- Job: turns the line of a robot arm by 90°, from the elbow joint's output flange to the forearm tube.
- Datum: centre of the joint's seam, z away from the joint, x along the forearm.
- Joint flange: 115.4 mm across, with a centring step 89.9 mm across and 2.5 mm high. Ten M4 screws stand in this part on a 101 mm circle, in 30° steps without 0° and 180°, and reach 8.7 mm into it. A 3 mm guide pin stands at 0°.
- Grease for the joint enters from outside on the 180° side and crosses the seam 47.5 mm from the axis.
- Forearm tube: 75 mm across, axis at z = 52.5, starting at x = 64. Its end is bored to 70.6 mm for 21 mm.
- Two wire pairs with plugs pass through.
- Load: 150 Nm about z at peak, 228 Nm in a rare emergency stop.
- Splashes and knocks; 500 a year.

A hollow bend that narrows from 115 to 76 mm would waste most of a billet, and 500 a year justify a die. So it is a gravity die casting in A356 with a cored inside, milled at both ends and painted.

The wall is 4.5 mm. At the joint it thickens to a ring 15 mm high, because the M4 threads and their core holes go 11.9 mm deep. The face has a 90 mm bore for the centring step, a hole for the guide pin, and a radial grease duct that turns toward the seam and is closed by a screw.

The tube slides over a spigot 70.5 mm across and 20 mm long, which leaves 0.05 mm a side for adhesive. If the full 228 Nm bends this joint, the bond sees 228,000 / (π x 35.25² x 20) = 2.9 MPa. A structural epoxy holds 15 MPa or more on clean aluminium, five times as much. Two 4 mm cross pins, 8 mm from the shoulder, keep the tube from turning or sliding off if the bond fails. They lie parallel to z, so they don't back it up against bending about z; that rests on the bond. Their holes are reamed through tube and spigot together. A 61 mm bore lets the wires through.

CAD program (build123d, mm):

```python
"""Elbow."""

from functools import cache
from math import cos, radians, sin
from build123d import *

WRIST_OFFSET = 109.15


class Large:
    """Base, shoulder and elbow."""

    name = "Large"
    radius, port_r, port_z, port_x = 58, 57.7, 68.85, 67
    rim_z, cap_z, cap_r, cap_x, cap_slope, cap_round = 105, 131.5, 54, 3, 6, 8
    rim_t, nose_z, ring_z, barrel_z, nose_r = 2.5, 6.6, 6.8, 11, 56.5  # the seam: flange rim, screw gap, slide ring, flat ring
    screw, screw_length, washer_d, washer_t = 4, 12, 9, 0.8
    seam_r, seam_places, twist, pilot_r, pilot_h = 50.5, 12, 11, 45, 2.5  # keyhole coupling
    boss_z, seal_t = 12, 5
    gear_r, gear_z0, gear_z1, gear_z2, spline_r, cup_r = 55, 6, 17.5, 38, 43, 31  # size 25 gear unit
    gear_screws, gear_screw_r, gear_screw_length, flange_screws, flange_screw_r = 12, 51, 30, 16, 38.5
    plate_t, plate_relief, cam_z0, cam_z1 = 3, 1, 8, 26
    stator_r, stator_bore_r, stack_z0, stack_z1, winding = 38, 25.5, 47, 71, 4
    trough_depth, rotor_collar_t = 4, 0.8  # the rear end winding lies in a trough round the bearing's seat
    bearing, tube_bearing = ("6805", 25, 37, 7), ("6703", 17, 23, 4)
    shaft_bore, shaft_end_d, rotor_seat_d, tube_bore = 19, 22, 28, 14
    deck_z, room_r, post_r, low_post, top_post, board_r = 82, 54.5, 47, 12, 8, 52
    channel_w, channel_z0, channel_z1, notch_floor, lead_slot_w, ribs = 20, 58, 110, 40.5, 16, (-20, 20)
    hub_r, hub_flange_r, hub_flange_t, hub_grip, star_r = 14, 18, 1.3, 6.5, 40
    spoke_r, spoke_tip = 18, 2  # where the star's spokes start, and how wide they end
    brake_newtons, hub_af, star_up = 140, 26, 3.3  # the star slips at 1.6 Nm, a little over the joint's peak torque
    groove_r, circlip_t, circlip_w, circlip_lug = 13.3, 1.5, 3.2, 4.7  # DIN 471
    disc_r, disc_lines, sight_d, bundle_d = 27.5, 3072, 12, 3.2
    pocket_w, pocket_arc, pocket_r, pocket_z, pocket_angles = 10, 7, 46.8, 69, (30, 60, *range(120, 360, 30))  # cast between the gear screws
    power_plug, bus_plug, motor_plug, brake_plug, encoder_plug = (37.5, 15), (32, 30), (0, 39), (40, 14), (31.5, -18)
    phase_wire, phase_lengths, tube_leads, port_leads, arch = ("AWG16", 12), (17, 103), (55, 65), (38, 58), 15
    rated, peak = 116, 150  # 12 and 15.5 A through the gear at 80%
    gear = "strain wave reducer size 25, 100:1, hat type with crossed roller bearing"
    motor = "frameless servo motor 76x24, 20 poles, 48 V 480 W, 0.12 Nm/A"
    grams = {"flexspline": 620, "circular spline": 520, "wave generator": 170, "stator": 430, "rotor": 240, "magnet ring": 5}


class Small:
    """The three wrist joints."""

    name = "Small"
    radius, port_r, port_z, port_x = 37.5, 37.2, 47.65, 47
    rim_z, cap_z, cap_r, cap_x, cap_slope, cap_round = 71.5, 103, 36, 0.5, 0, 11
    rim_t, nose_z, ring_z, barrel_z, nose_r = 2, 5, 5.3, 9.5, 36.2
    screw, screw_length, washer_d, washer_t = 3, 10, 7, 0.5
    seam_r, seam_places, twist, pilot_r, pilot_h = 31.5, 10, 14, 27, 2
    boss_z, seal_t = 9, 3
    gear_r, gear_z0, gear_z1, gear_z2, spline_r, cup_r = 35, 5, 11, 27, 25, 18  # size 14 gear unit
    gear_screws, gear_screw_r, gear_screw_length, flange_screws, flange_screw_r = 8, 32, 25, 8, 22
    plate_t, plate_relief, cam_z0, cam_z1 = 2, 0.6, 7, 20
    stator_r, stator_bore_r, stack_z0, stack_z1, winding = 25, 15, 34, 46, 3
    trough_depth, rotor_collar_t = 0, 2
    bearing, tube_bearing = ("6802", 15, 24, 5), ("6700", 10, 15, 4)
    shaft_bore, shaft_end_d, rotor_seat_d, tube_bore = 11, 14, 17, 8
    deck_z, room_r, post_r, low_post, top_post, board_r = 57, 34.5, 30, 10, 8, 34
    channel_w, channel_z0, channel_z1, notch_floor, lead_slot_w, ribs = 14, 40, 73, 25.5, 10, (-12, 12)
    hub_r, hub_flange_r, hub_flange_t, hub_grip, star_r = 9, 12, 0.9, 4.5, 26.5
    spoke_r, spoke_tip = 14, 3
    brake_newtons, hub_af, star_up = 40, 16.8, 3  # the star slips at 0.3 Nm
    groove_r, circlip_t, circlip_w, circlip_lug = 8.5, 1.2, 2.4, 3.9  # DIN 471
    disc_r, disc_lines, sight_d, bundle_d = 19, 2048, 9, 2.4
    pocket_w, pocket_arc, pocket_r, pocket_z, pocket_angles = 4.6, 20, 30.3, 45, (45, 180, 225, 270, 315)
    power_plug, bus_plug, motor_plug, brake_plug, encoder_plug = (25.5, 9.7), (23, 17.3), (0, 26.5), (26, 13), (22, -16.5)
    phase_wire, phase_lengths, tube_leads, port_leads, arch = ("AWG22", 1.9), (12, 85), (40, 50), (30, 45), 12
    rated, peak = 13.8, 28  # 1.9 and 4 A
    gear = "strain wave reducer size 14, 100:1, hat type with crossed roller bearing"
    motor = "frameless servo motor 50x12, 20 poles, 48 V 55 W, 0.09 Nm/A"
    grams = {"flexspline": 210, "circular spline": 150, "wave generator": 50, "stator": 110, "rotor": 35, "magnet ring": 2}


PITCH = {2: 0.4, 2.5: 0.45, 3: 0.5, 4: 0.7, 6: 1, 8: 1.25, 10: 1.5, 12: 1.5}
LEAD_IN = 0.3
PIN_PRESS = 0.02  # holes for pressed dowels are reamed so much under size
RIM_SLOPE = 20
GASKET_GAP = 1.35
CAP_WALL = 2
GREASE_BACK, GREASE_SEAT_D = 3.6, 6  # the grease screw stands this far behind a mating face
GREASE_D, GREASE_OUT, GREASE_SLOPE = 2.5, 2.5, 18  # the grease crosses the seam this far outside the pilot
GUIDE_D = 3
GUIDE_DEPTH = 6.2
TUBE_SEAL_T = 3
MID_POST = 15
BOARD_T = 1.6
COVER_T = 1.5
CLIP_Y = 2.3
CLUTCH_GAP = 0.5
LINER_T = 0.4
PRESSURE_PLATE_T = 0.5
STAR_T = 2
BRAKE_LAP = 1.5
PIN_HEAD_D = 9
HEAD = (14, 20, 8)
BRACKET, SHIM_T, DISC_T = (8, 20, 8), 0.2, 0.5
ENCODER_SPIGOT_H = 2
FORE_D = 75
FORE_SPIGOT = 20
FORE_BORE = 62
FORE_PIN_D = 4
FORE_PIN_BACK = 8
FORE_SOCKET_D, BOND = 70.6, 0.05  # the bored ends of the forearm tube, and their glue line
ELBOW_Z = Large.port_x + Small.port_z + Small.port_x - WRIST_OFFSET
ELBOW_X, ELBOW_PORT_R, ELBOW_WALL, ELBOW_RING_H = 64, 38, 4.5, 15
ELBOW_ROWS = (  # round sections of the bend: (x, z) at the throat and at the back
    ((Large.port_r, 0), (-Large.port_r, 0)),
    ((Large.port_r, 5), (-53, 26)),
    ((58, 10), (-33, 58)),
    ((60, 13.5), (12, 85)),
    ((ELBOW_X, ELBOW_Z - ELBOW_PORT_R), (ELBOW_X, ELBOW_Z + ELBOW_PORT_R)),
)
UP = (Align.CENTER, Align.CENTER, Align.MIN)
DOWN = (Align.CENTER, Align.CENTER, Align.MAX)


def polar(r, angle):
    return r * cos(radians(angle)), r * sin(radians(angle))


def seam_angles(s):
    """Even steps, less the places of the guide pin (0) and the grease screw (180)."""
    return [360 * k / s.seam_places for k in range(s.seam_places) if 2 * k % s.seam_places]


def seam_points(s):
    return [polar(s.seam_r, a) for a in seam_angles(s)]


for s in (Large, Small):
    s.shoulder_z = s.gear_z2 + s.plate_t
    s.front_z = s.gear_z2 + s.plate_t / 2  # front motor bearing
    s.winding_room_r, s.winding_room_z = s.stator_r - 1, s.stack_z1 + s.winding + 1
    s.rear_z = s.winding_room_z - s.trough_depth  # rear motor bearing
    s.shaft_z = s.cam_z0 + TUBE_SEAL_T + 0.3
    s.lead_x, s.lead_y, s.lead_z = s.stator_r - 5, s.lead_slot_w / 5, s.stack_z1 + s.winding  # the motor leads leave the winding's end
    s.lead_slot_z = min(s.lead_z, s.rear_z)
    s.channel_x = s.stator_r + 3.5
    s.notch_x = (s.channel_x + s.room_r) / 2  # where the wires pass the board
    s.plunger_r = s.star_r + BRAKE_LAP
    s.pin_r = s.star_r - BRAKE_LAP + PIN_HEAD_D / 2
    s.hub_z = s.rear_z + s.bearing[3] + 0.5
    s.star_z = s.deck_z + s.star_up
    s.pressure_z = s.star_z - LINER_T - PRESSURE_PLATE_T
    s.clutch_z = s.pressure_z - CLUTCH_GAP
    s.circlip_z = s.clutch_z - s.circlip_t
    s.hub_flange_z = s.star_z + STAR_T + LINER_T
    s.magnet_z = s.hub_flange_z + s.hub_flange_t
    s.shaft_top = s.hub_z + s.hub_grip
    s.steady_z = s.shaft_top + 0.5  # the output tube's bearing
    s.hub_top = s.steady_z + s.tube_bearing[3]
    s.board_z = s.deck_z + s.low_post
    s.board_top = s.board_z + BOARD_T
    s.cover_z = s.board_top + MID_POST
    s.seat_z = s.cover_z + COVER_T + s.top_post + CAP_WALL  # under the cap screws
    s.shim_z = s.board_top + BRACKET[2] + (HEAD[2] - DISC_T) / 2 - SHIM_T
    s.tube_r, s.tube_end = s.tube_bearing[1] / 2, s.shim_z + ENCODER_SPIGOT_H
    s.tube_seat_r = s.tube_r + 0.5  # bonded in the output flange
    s.head_screw_r = s.disc_r + 5
    s.seam_thread = s.screw_length - 1.5
    s.gear_thread = s.gear_z1 + s.gear_screw_length - s.shoulder_z + 1.1
    s.clip_x = s.room_r + 0.2
    s.clip = Pos(s.clip_x, CLIP_Y, s.port_z + s.pilot_r + 2) * Rot(0, -90, 0)  # at its screw, z out of the wall
    s.port = Pos(s.port_x, 0, s.port_z) * Rot(0, 90, 0)  # z out of the side port
    s.grease_duct = Pos(-s.pilot_r, 0) * Rot(0, -90 - GREASE_SLOPE, 0) * Pos(0, 0, 4)  # through the output flange to the wave generator
    s.duct_length = 9 + s.gear_z0 / sin(radians(GREASE_SLOPE))
    s.grease_depth = s.port_r - s.pilot_r - GREASE_OUT
    s.rim = Pos(0, 0, s.rim_z) * Rot(0, -RIM_SLOPE, 0)
    s.cap_rim_z = s.rim_z + GASKET_GAP / cos(radians(RIM_SLOPE))


def broken(points):
    """A turned outline of (r, z); a third number chamfers that corner by so much."""
    out = []
    for before, here, after in zip([points[-1], *points], points, [*points[1:], points[0]]):
        corner = Vector(here[:2])
        out += [tuple(corner + (Vector(p[:2]) - corner).normalized() * here[2])[:2] for p in (before, after)] if here[2:] else [here]
    return out


def turned(outline, mode=Mode.ADD):
    with BuildSketch(Plane.XZ) as half:
        Polygon(*broken(outline), align=None)
    revolve(half.sketch, Axis.Z, mode=mode)


def drilled(d, depth):
    Cylinder(d / 2, depth, align=DOWN, mode=Mode.SUBTRACT)


def tapped(d, depth):
    """A thread, and its core hole two pitches deeper."""
    drilled(d, depth)
    drilled(d - PITCH[d], depth + 2 * PITCH[d])


def grease_place(s):
    """On the side of a mating face whose z points out."""
    return Pos(0.8 - s.port_r, 0, -GREASE_BACK) * Rot(0, -90, 0)


def mating_face(s, face):
    """Threads, guide pin hole and grease holes of a face that takes a keyhole flange."""
    with Locations(*[face * Pos(p) for p in seam_points(s)]):
        tapped(s.screw, s.seam_thread)
    with Locations(face * Pos(s.seam_r, 0)):
        drilled(GUIDE_D - PIN_PRESS, GUIDE_DEPTH)
    with Locations(face * grease_place(s)):
        Cylinder(GREASE_SEAT_D / 2, 4, align=UP, mode=Mode.SUBTRACT)
        drilled(3, 5)
        drilled(GREASE_D, s.grease_depth)
    with Locations(face * Pos(-s.pilot_r - GREASE_OUT, 0)):
        drilled(GREASE_D - 0.5, GREASE_BACK)


def pilot_outline(s):
    depth = s.pilot_h + 0.5
    return [(0, 0), (s.pilot_r + 0.5, 0), (s.pilot_r, -0.5), (s.pilot_r, -depth), (0, -depth)]


def plain_turned(outline):
    with BuildPart() as piece:
        turned(outline)
    return piece.part


FLIP = Rot(180, 0, 0)


def cross_pin_hole():
    """Parallel to the elbow's axis."""
    Cylinder((FORE_PIN_D - PIN_PRESS) / 2, FORE_D + 1, rotation=(0, 90, 0), mode=Mode.SUBTRACT)


FORE_SEAT_R = FORE_SOCKET_D / 2 - BOND
ELBOW_PORT = Pos(ELBOW_X, 0, ELBOW_Z) * Rot(0, 90, 0)


@cache
def elbow_bend(wall=0):
    with BuildPart() as body:
        for (x0, z0), (x1, z1) in ELBOW_ROWS:
            across = Vector(x0 - x1, 0, z0 - z1)
            with BuildSketch(Plane(((x0 + x1) / 2, 0, (z0 + z1) / 2), x_dir=across, z_dir=across.cross(Vector(0, 1, 0)))):
                Circle(across.length / 2 - wall)
        loft()
    return body.part


@cache
def elbow_room(beyond=0):
    """The cored hollow, which leaves a ring for the threads and a neck for the tube."""
    with BuildPart() as room:
        add(elbow_bend(ELBOW_WALL))
        split(bisect_by=Plane.XY.offset(ELBOW_RING_H), keep=Keep.TOP)
        split(bisect_by=Plane.YZ.offset(ELBOW_X - 12), keep=Keep.BOTTOM)
        with Locations((0, 0, -beyond)):
            Cylinder(Large.pilot_r - 2, ELBOW_RING_H + 1 + beyond, align=UP)
        with Locations(ELBOW_PORT * Pos(0, 0, -13)):
            Cylinder(FORE_BORE / 2 - 0.5, 13 + FORE_SPIGOT + beyond, align=UP)
    return room.part


with BuildPart() as piece:
    add(elbow_bend())
    add(ELBOW_PORT * plain_turned([(0, -1), (FORE_SEAT_R, -1), (FORE_SEAT_R, FORE_SPIGOT, LEAD_IN), (0, FORE_SPIGOT)]))
    add(elbow_room(), mode=Mode.SUBTRACT)
    add(FLIP * plain_turned(pilot_outline(Large)), mode=Mode.SUBTRACT)
    mating_face(Large, FLIP)
    with Locations(ELBOW_PORT * Pos(0, 0, FORE_PIN_BACK)):
        cross_pin_hole()

result = piece.part
```
